The hub joins a welded steel fan wheel, 300 mm across, to its motor's upright shaft. Heights are from the shaft's shoulder.

- Shaft to IEC 80: 19 mm across, 40 mm long, with a 6 × 6 × 32 mm key sunk 3.5 mm and an M6 thread in its end.
- A 32 mm washer under an M6 bolt holds the hub down against the shoulder.
- The wheel's disc is S235, 3 mm thick, with a 38.2 mm bore. Its underside lies at 20 mm and must run true. It is joined to the hub for good.
- The disc has two 6.6 mm holes, opposite each other on a 58 mm circle, through which a puller's M6 screws reach the hub.
- Speed 2,800 rpm; torque up to 4.6 N m.
- The finished wheel is balanced to G6.3 on a mandrel in the hub.
- 400 a year; dry, filtered air.

S235 is chosen because the hub is welded to a disc of the same steel. It is turned from bar, so that bore and disc seat are true to each other, and the keyway is broached.

The bore is 19 mm H7, with a keyway 6 mm wide and 2.8 mm deep. At 4.6 N m the key bears 4.6 / 0.0095 = 484 N on about 26 × 2.5 mm, or 7 MPa. The 38 mm body leaves at least 5.8 mm of wall over the keyway.

The hub is 41 mm long on a 40 mm shaft, so the washer presses on the hub and not on the shaft's end.

A flange, 76 mm across and 8 mm thick, ends at 20 mm and carries the disc. A groove 2 mm wide and 0.5 mm deep above it clears the corner, so that the disc lies flat. The flange also has room for two M6 threads for the puller. A small countersink at the lower end leads the shaft in.

CAD program (CadQuery, mm):

```python
"""Impeller hub. It is welded into the disc, and the whole wheel is balanced to G6.3 on a mandrel in this bore. Two M6 holes take a puller."""

import cadquery as cq

SHAFT_D = 19
KEY_W = 6
KEY_PROUD = 2.8
HUB_D, HUB_L, HUB_FLANGE_D, HUB_FLANGE_Z, HUB_FLANGE_T, PULLER_CIRCLE = 38, 41, 76, 12, 8, 58
CHAMFER = 0.5
HUB_RELIEF = (2, 0.5)

hub = cq.Workplane("XY").circle(HUB_D / 2).extrude(HUB_L).edges("%CIRCLE").chamfer(CHAMFER)
flange = (
    cq.Workplane("XY", origin=(0, 0, HUB_FLANGE_Z))
    .circle(HUB_FLANGE_D / 2)
    .extrude(HUB_FLANGE_T)
    .edges("%CIRCLE")
    .chamfer(CHAMFER)
)
relief = (
    cq.Workplane("XY", origin=(0, 0, HUB_FLANGE_Z + HUB_FLANGE_T))
    .circle(HUB_D / 2)
    .circle(HUB_D / 2 - HUB_RELIEF[1])
    .extrude(HUB_RELIEF[0])
)
keyway = cq.Workplane("XY").box(SHAFT_D / 2 + KEY_PROUD, KEY_W, HUB_L, centered=(False, True, False))  # DIN 6885
puller_holes = cq.Workplane("XY").polarArray(PULLER_CIRCLE / 2, 90, 360, 2).circle(6 / 2).extrude(HUB_L)

result = (
    hub.union(flange)
    .cut(relief)
    .faces("<Z")
    .workplane(origin=(0, 0, 0))
    .cskHole(SHAFT_D, SHAFT_D + 2 * CHAMFER, 90)  # H7, on an IEC 80 shaft
    .cut(keyway)
    .cut(puller_holes)
)
```
